A tabletop gas stove stands on four of these. They keep it from sliding and from marking the worktop.

- Each holds the flat underside of a 0.8 mm steel rail 18 mm above the worktop.
- The rail has one 4.5 mm hole for an M4 screw. The screw is put in from below, with an 8 mm head 3.1 mm high and a locknut above the rail.
- No metal may touch the worktop.
- The worst foot carries about 75 N, with two full pots on the stove.
- Expect hot fat, detergent and water.
- 400,000 a year.

Grip, fat and detergent together point to nitrile rubber, and a solid of revolution is the cheapest thing to compression mould.

The foot is 25 mm across and 18 mm high. A recess about 15 mm wide from below leaves a 3 mm web under the rail. The screw clamps that web, and its head ends almost 12 mm above the worktop, so it cannot scratch even when the rubber is squashed. The hole is 4.4 mm, an easy fit on the screw.

The wall around the recess has about 300 mm² of section, so 75 N gives 0.25 MPa, which nitrile carries with little squash. The outside narrows by 0.3 mm in radius toward the floor and the recess opens downward, so both leave the mould freely. The lower edges are rounded, 2 mm outside and 1 mm inside.

CAD program (OpenSCAD, mm):

```openscad
// Foot.

$fn = 96;

FOOT_D = 25;
FOOT_H = 18;
FOOT_WEB = 3;

r = FOOT_D / 2;

rim_outer = [r - 0.3, 0];
rim_inner = [7.5, 0];
web_corner = [7, FOOT_H - FOOT_WEB];

function unit(v) = v / norm(v);

// arc of radius rad that rounds corner p between its neighbours a and b
function fillet(a, p, b, rad) =
    let (
        u = unit(a - p),
        v = unit(b - p),
        half = acos(u * v) / 2,
        c = p + unit(u + v) * rad / sin(half),
        t = p + u * rad / tan(half) - c,
        start = atan2(t[1], t[0]),
        sweep = -sign(cross(u, v)) * (180 - 2 * half),
        n = $fn / 4
    )
    [for (i = [0:n]) c + rad * [cos(start + sweep * i / n), sin(start + sweep * i / n)]];

module foot() {
    // outer and inner edge of the rim, then the corner under the web
    rotate_extrude()
        polygon(concat(
            [[2.2, FOOT_H], [r, FOOT_H]],
            fillet([r, FOOT_H], rim_outer, rim_inner, 2),
            fillet(rim_outer, rim_inner, web_corner, 1),
            fillet(rim_inner, web_corner, [2.2, FOOT_H - FOOT_WEB], 1),
            [[2.2, FOOT_H - FOOT_WEB]]
        ));
}

foot();
```
